- Sits on the end stop of a robot's upright axis, between a cast-iron lug and the steel pin that swings against it from either side.
- Lug, seen from above: from 116 to 148 mm from the axis, flanks at ±6.5° to the radius through its middle, 14 mm high. Its outer end has an M6 thread at mid-height. It can be reached from above before the robot is assembled.
- Inside 116 mm the lug flares into a round collar of 107.5 mm radius.
- Pin: 20 mm thick, on a 130 mm radius. It must move freely to 165° either way from the point opposite the lug.
- Slow touches should be quiet and leave no mark. In a crash of up to 22 kN the pin itself yields.
- Oil mist, spatter, dust. 300 a year.

At 165° the pin's surface is 130 × sin 8.5° − 10 = 9.2 mm from the lug's flank. Rubber 6 mm thick leaves 3 mm free there, and the pin touches at 166.4°.

One piece covers both flanks: a U, cut by water jet from 14 mm NBR sheet, as high as the lug. A laser would char rubber this thick and give off toxic fumes. The lug widens outward, so the U grips behind its wider end and cannot be knocked off outward. It is slipped on from above. One M6 through a 6.6 mm hole in the closed end then keeps it from riding up. That hole runs in the plane of the sheet, so it is drilled afterwards.

At 90 Shore A the rubber is hard enough to take the pin's pressure in slow contact, and NBR stands oil. It is not meant to absorb a crash. The legs end 116 mm from the axis, where the lug begins to flare.

The model, in OpenSCAD:

```openscad
/* Waist buffer. */

$fn = 96;

STOP_FROM = 118;
STOP_TO = 148;
STOP_ANGLE = 6.5;
STOP_H = 14;
STOP_PAD = 6;
CLEAR = 6.6;  // M6
eps = 0.01;

function half(x, grow) = x * tan(STOP_ANGLE) + grow;

// The waist's lug from above; its flanks point to the axis, so that the pin meets them square.
module stop_lug(start, end, grow = 0) {
    polygon([
        [start, -half(start, grow)],
        [end, -half(end, grow)],
        [end, half(end, grow)],
        [start, half(start, grow)]
    ]);
}

module buffer_bore() {
    translate([STOP_TO - eps, 0, STOP_H / 2])
        rotate([0, 90, 0])
            cylinder(d = CLEAR, h = STOP_PAD + 2 * eps);
}

// a U that is slipped over the base's lug
module waist_buffer_blank() {
    difference() {
        offset(r = 2) offset(delta = -2)
            stop_lug(STOP_FROM - 2, STOP_TO + STOP_PAD, STOP_PAD);
        stop_lug(STOP_FROM - 2 - eps, STOP_TO);
    }
}

difference() {
    linear_extrude(height = STOP_H) waist_buffer_blank();
    buffer_bore();
}
```
